Our slide's end plates are only 25 thick. The screw pushes the drive plate with 2,300 N either way, 30 above the bed. A stalled table pushes the idle plate with 3,000 N, 60 above it. One piece per plate should brace it on the bed and also close the bearing seat. That makes 60 a year.

Datum: the screw's axis at the plate's inner face. The plate offers a pocket 70 wide, 40 high and 3 deep, centred on the axis, with M6 threads on 50 x 22. Its corners are relieved for a square tenon. The seat to be closed opens in its floor, 30 across in the drive plate and 35 in the idle plate. The bed's top is 30 below the axis, and has slots with M8 nuts at x = ±22.5 that slide to any position. The 25 mm screw passes through.

At the end of travel, the table's underside is 21 above the axis, its risers start at x = ±39, and the ball nut's grease nipple stops 38 short of the plate. More than 20 from the plate, the risers and the flanges of the guide blocks start at x = ±32.5, and reach down to 9.5 below the axis.

An angle does both jobs. On its own, the plate would tip about its edge and load its screws with 2,300 x 30 / 12.5 = 5.5 kN. A foot 35 long, with two M8 screws 25 from the plate, cuts that to about 1.4 kN. A stalled table asks 3,000 x 60 / 50 = 3.6 kN of them. The foot ends 3 mm short of the nipple. It is 13 thick, and stays 7.5 below the guide blocks' flanges.

The upright is 15 thick and 69.9 wide. Its top is 19.8 above the axis, so the table clears it by 1.2. A 28 mm hole passes the screw.

The tenon fits closely in width but is only 39.6 high. It can float 0.2 up or down while the fitter sets both soles flush on a surface plate. It seats on the pocket's floor, and the heel below stays 0.2 clear, so only one face decides the fit.

It is milled from 6061-T6 bar in three set-ups, tumbled and anodised.

The part in CadQuery (millimetres):

```python
"""Bearing flange. An angle that closes the bearing seat and braces the end plate on the base. Its tenon lies below z = 0.

The origin is the screw's axis at the plate's inner face; y points up, and z away from the plate."""

import cadquery as cq

EDGE = 0.5  # chamfer round the tenon's end and at the mouth of the screw's hole
CLEARANCE = {5: 5.5, 6: 6.6, 8: 9}  # ISO 273 medium
GRID = 45
INNER_SLOT_X = GRID / 2
PLATE_H = 60
SINK_D = 15
POCKET_W, POCKET_H = 70, 40  # takes the bearing flange
POCKET_DEPTH = 3
FLANGE_W, TENON_H = POCKET_W - 0.1, POCKET_H - 0.4  # the tenon floats up and down, so that the sole can lie flush with the plate's
FLANGE_T, FOOT_L, FOOT_T = 15, 35, 13
HEEL_GAP = 0.2  # the tenon seats on the pocket's floor, and the heel under it stays clear
FLANGE_PITCH = (50, 22)
FLANGE_SINK_D = 11
FLANGE_SINK = 7
FOOT_SCREW, FOOT_SINK = (FLANGE_T + FOOT_L) / 2, 8.2
PASSAGE_D = 28  # where the screw runs through
SIDES = (-1, 1)


def corners(pitch, about=(0, 0)):
    return [(about[0] + i * pitch[0] / 2, about[1] + j * pitch[1] / 2) for i, j in ((-1, -1), (1, -1), (1, 1), (-1, 1))]


FLANGE_HOLES = corners(FLANGE_PITCH)


sole, top = -PLATE_H / 2, TENON_H / 2
flange = (
    cq.Workplane("YZ")
    .polyline([(sole, HEEL_GAP), (-top, HEEL_GAP), (-top, -POCKET_DEPTH), (top, -POCKET_DEPTH), (top, FLANGE_T),
               (sole + FOOT_T, FLANGE_T), (sole + FOOT_T, FOOT_L), (sole, FOOT_L)])
    .close()
    .extrude(FLANGE_W / 2, both=True)
    .faces("<Z").edges().chamfer(EDGE)
)
flange = (
    flange.copyWorkplane(cq.Workplane("XY", origin=(0, 0, FLANGE_T)))
    .pushPoints([(0, 0)])
    .cskHole(PASSAGE_D, PASSAGE_D + 2 * EDGE, 90)
    .pushPoints(FLANGE_HOLES)
    .cboreHole(CLEARANCE[6], FLANGE_SINK_D, FLANGE_SINK)
)
flange = (
    flange.copyWorkplane(cq.Workplane("ZX", origin=(0, sole + FOOT_T, 0)))
    .pushPoints([(FOOT_SCREW, side * INNER_SLOT_X) for side in SIDES])
    .cboreHole(CLEARANCE[8], SINK_D, FOOT_SINK)
)

result = flange
```
